- Under a pool robot's lid: it keeps a foam float in place, and is the seat of a valve that lets trapped air out.
- Datum: the float's centre, x forward; height zero at two posts in the lid at (22, ±63) mm, for 3.5 mm screws from below.
- Float: 40 x 104 mm with 5 mm corners, tapering 1.5° downwards, from -16 to +9 mm.
- A wall in the lid, from x 31 to 65 and ±55.5 mm wide, ends at height zero. It boxes in the air vent and must be closed from below. Where the valve flap passes under its rear side, it ends 0.85 mm higher and pinches the flap.
- Valve flap: 1 mm rubber, x 23 to 54, ±49 mm wide, with 3 mm holes at (27.5, ±30).
- Suction below: 0.05 bar.
- The deck's highest edge is 18.5 mm below zero.
- Chlorinated water. 20,000 a year.

Both jobs lie side by side, so one moulding does them. A cup with walls and floor of about 2 mm follows the float's taper. Its floor is open except for a ledge of about 5 mm, which is enough, since under water the float pushes up into the lid.

In front, a flat 2 mm lip closes the vent's box. Suction pulls on it with 0.05 bar x 34 x 111 mm = 19 N, so the screws sit in two long ears next to it rather than behind the float.

Screws in the brief's two posts alone don't keep a plain lip shut. It reaches 43 mm ahead of the cup and nothing holds its front edge, so with 2200 N/mm² for ASA the suction bends it down by 0.005 x 43⁴ / (8 x 2200 x 2³/12) = 1.5 mm, and water leaks in past the intake. The pull also twists the ears and the cup's front wall, so ribs that start from the cup wouldn't hold the edge. Each ear therefore runs forward to a second screw at (46, ±63) mm, and a rib underneath joins the ears at x 52, 1.2 mm thick at its root and 14 mm deep. The rib carries 19 x 26/30 = 16 N and, with its draft and 15 mm of the lip, has 790 mm⁴, so it bends by 5 x 16 x 126³ / (384 x 2200 x 790) = 0.24 mm, and the front edge opens by 0.24 x 43/30 = 0.3 mm. Through that slit leaks less than 0.1 l/s, about 1% of the pump's 20 m³/h. Trapped air still reaches the slots from both sides, under the ears.

The lid's designer is asked for two more posts at (46, ±63) mm that end at height zero. The roof is lower there. A 3.5 x 9.5 mm screw enters the post by 7.5 mm, so the holes have to be 8 mm deep, which leaves about 2.7 mm of the roof.

Five slots of 15 x 6 mm in the lip are the valve's ports. The flap laps them by about 5 mm at its free edge and ends. Air rising from below lifts it, and suction shuts it. Two pegs, 3.4 mm thick at the tip, hold the flap by its stretched holes. ASA suits sun and chlorine, and a two-plate mould forms everything.

The part in build123d (millimetres):

```python
"""Float cradle. Its lip closes the box under the air vent, and is the seat of the vent flap.

The brief's datum lies at x 2, z 250 here.
"""

import math
from build123d import *

DRAFT = 0.7
SIDES = (1, -1)
CLEAR = 3.9
BOSS = 7.5
FLOAT_X, FLOAT_SIZE, FLOAT_Z = 2, (40, 104, 25), 234
CRADLE_TOP, CRADLE_SCREWS = 250, [(24, 63), (48, 63)]  # the second pair holds the lip against the suction
RIB_X, RIB_T, RIB_H = 54, 1.2, 14  # under the lip, from ear to ear
VENT_BOX = (33, 67, 55.5)  # under the air vent: from, to and half width
VENT_FLAP_X = (25, 56)
VENT_PEGS, VENT_PEG_HOLE = [(29.5, -30), (29.5, 30)], 3


def slope(angle):
    return math.tan(math.radians(angle))


def facing(point, way):
    """The plane at point that looks along way."""
    return Plane(point, z_dir=way)


DOWN = (0, 0, -1)


def both(half):
    """A symmetric outline from its half."""
    return half + [(c[0], -c[1], *c[2:]) for c in reversed(half) if c[1]]


def oblong(x0, x1, y0, y1, r=0):
    return [(x0, y0, r), (x1, y0, r), (x1, y1, r), (x0, y1, r)]


FLOAT_PLAN = oblong(FLOAT_X - FLOAT_SIZE[0] / 2, FLOAT_X + FLOAT_SIZE[0] / 2, -FLOAT_SIZE[1] / 2, FLOAT_SIZE[1] / 2, 5)


def outline(corners, inset=0.0, plane=Plane.XY):
    """The sketch through corners (x, y, radius), drawn in by inset."""
    if sum(a[0] * b[1] - a[1] * b[0] for a, b in zip(corners, corners[1:] + corners[:1])) < 0:
        corners = corners[::-1]
    points, bends = [Vector(*c[:2]) for c in corners], []
    for k, p in enumerate(points):
        a, b = (p - points[k - 1]).normalized(), (points[(k + 1) % len(points)] - p).normalized()
        turn = math.atan2(a.cross(b).Z, a.dot(b))
        inward = Vector(0, 0, 1).cross(a + b).normalized()
        p, r = p + inward * (inset / math.cos(turn / 2)), corners[k][2] if len(corners[k]) > 2 else 0
        r = max(r - math.copysign(1, turn) * inset, 0.3) if r else 0
        reach = r * math.tan(abs(turn) / 2)
        bends.append([p - a * reach, p + inward * math.copysign(r / math.cos(turn / 2) - r, turn), p + b * reach] if r else [p])
    edges = []
    for bend, following in zip(bends, bends[1:] + bends[:1]):
        if len(bend) > 1:
            edges.append(Edge.make_three_point_arc(*bend))
        edges.append(Edge.make_line(bend[-1], following[0]))
    return plane.location * Face(Wire(edges))


def ruled(*sketches):
    """A loft with straight flanks; those that are flat become true planes."""
    faces = Solid.make_loft([s.outer_wire() for s in sketches], ruled=True).faces()
    return Solid(Shell([Face(f.outer_wire()) if f.geom_type == GeomType.BSPLINE and f.is_planar else f for f in faces]))


def prism(corners, z0, z1, inset=0.0, draft=DRAFT, plane=Plane.XY):
    """A drafted extrusion, narrowing from z0 to z1."""
    if not draft:
        return Solid.extrude(outline(corners, inset, plane.offset(z0)), plane.z_dir * (z1 - z0))
    return ruled(outline(corners, inset, plane.offset(z0)), outline(corners, inset + abs(z1 - z0) * slope(draft), plane.offset(z1)))


def boss(tip, way, length, d=BOSS):
    """A drafted post, from its tip along way to its root."""
    return Solid.make_cone(d / 2, d / 2 + length * slope(DRAFT), length, facing(tip, way))


def bore(mouth, way, depth, d):
    return Solid.make_cylinder(d / 2, depth, facing(mouth, way))


def cut(*tools):
    add(list(tools), mode=Mode.SUBTRACT)


((sx, sy), (ex, _)), (_, front, half) = CRADLE_SCREWS, VENT_BOX
with BuildPart() as cradle:
    add(prism(FLOAT_PLAN, CRADLE_TOP, FLOAT_Z - 2, -2.1, 1.5))
    with BuildSketch(Plane.XY.offset(CRADLE_TOP)):
        add(outline(both([(front, half, 4), (ex + 11, half), (ex + 8, sy + 5, 4), (sx - 6, sy + 5, 4), (sx - 10, 53)])))
    extrude(amount=-2)
    add(prism(oblong(RIB_X - RIB_T / 2, RIB_X + RIB_T / 2, -sy - 2, sy + 2), CRADLE_TOP - 1, CRADLE_TOP - 2 - RIB_H))
    add([boss((x, y, CRADLE_TOP + 3), DOWN, 3.5, VENT_PEG_HOLE + 0.4) for x, y in VENT_PEGS])
    cut(prism(FLOAT_PLAN, CRADLE_TOP, FLOAT_Z, 0, 1.5), prism(FLOAT_PLAN, FLOAT_Z - 3, FLOAT_Z + 1, 5, 0))
    cut(*[bore((x, s * y, CRADLE_TOP), DOWN, 2, CLEAR) for x, y in CRADLE_SCREWS for s in SIDES], *[bore((FLOAT_X - 17.6, s * 32, FLOAT_Z), DOWN, 2, 2) for s in SIDES])
    with BuildSketch(Plane.XY.offset(CRADLE_TOP)):
        with Locations((VENT_FLAP_X[1] - 8, 0)):
            with GridLocations(0, 18, 1, 5):
                SlotOverall(15, 6, rotation=90)  # the valve's ports
    extrude(amount=-2, mode=Mode.SUBTRACT)

result = cradle.part
```
